Two stub shafts carry the wrist of a palletizing robot in taper bearings, and the gap under each shaft's 88 mm head decides how hard the bearings are preloaded. The gap, nominally 1.75 mm plus or minus casting and bearing tolerances, lies between the head and a flat 94 mm face, round a shaft of 50 mm, and is crossed by four M6 screws on a 70 mm circle; the preload of about 6 kN comes from closing the measured gap by a further 0.25 mm. Something must fill it to the right thickness, and go in or out while the shaft stays in its bearing. The plan is 400 robots a year, with both shafts' gaps filled.

Since the shaft stays put, a closed ring can't be fitted. I split it into two halves that slip in from the sides once the screws are out. Each half ends 0.25 mm short of the centre line, so the pair never jams edge to edge.

The outside matches the 88 mm head, for the fullest support. The bore is 50.5 mm and slides over the shaft. Each half has two 6.6 mm holes, so the screws also keep it from creeping out.

Thickness is the working dimension, and it differs from joint to joint. The halves are laser-cut from 2 mm DC01 and ground on both faces to 0.25 mm less than the measured gap, nominally 1.5 mm. The two halves of a joint are ground together, because a difference between them would tilt the head. Plain steel is enough for a part that is only squeezed.

CAD program (build123d, mm):

```python
"""Wrist shim."""

import math
from build123d import *

SHIM_T = 1.5
CLEAR = {3: 3.4, 4: 4.5, 5: 5.5, 6: 6.6, 8: 9, 10: 11, 12: 13.5, 16: 17.5, 24: 25}
WRIST_SEAT = 50
PIN_SCREW_R = 35


def polar(r, angle):
    return r * math.cos(math.radians(angle)), r * math.sin(math.radians(angle))


def circle_of(r, count, start=0, about=(0, 0)):
    return [(about[0] + u, about[1] + v) for u, v in (polar(r, start + 360 * k / count) for k in range(count))]


HEAD_D = 88
outside = HEAD_D
bore = WRIST_SEAT
screw = 6
holes = circle_of(PIN_SCREW_R, 4, 45)

with BuildPart() as washer:
    with BuildSketch():
        Circle(outside / 2)
        Circle(bore / 2 + 0.25, mode=Mode.SUBTRACT)
        with Locations(*holes):
            Circle(CLEAR[screw] / 2, mode=Mode.SUBTRACT)
        split(bisect_by=Plane.YZ.offset(0.25))
    extrude(amount=SHIM_T)

result = washer.part
```
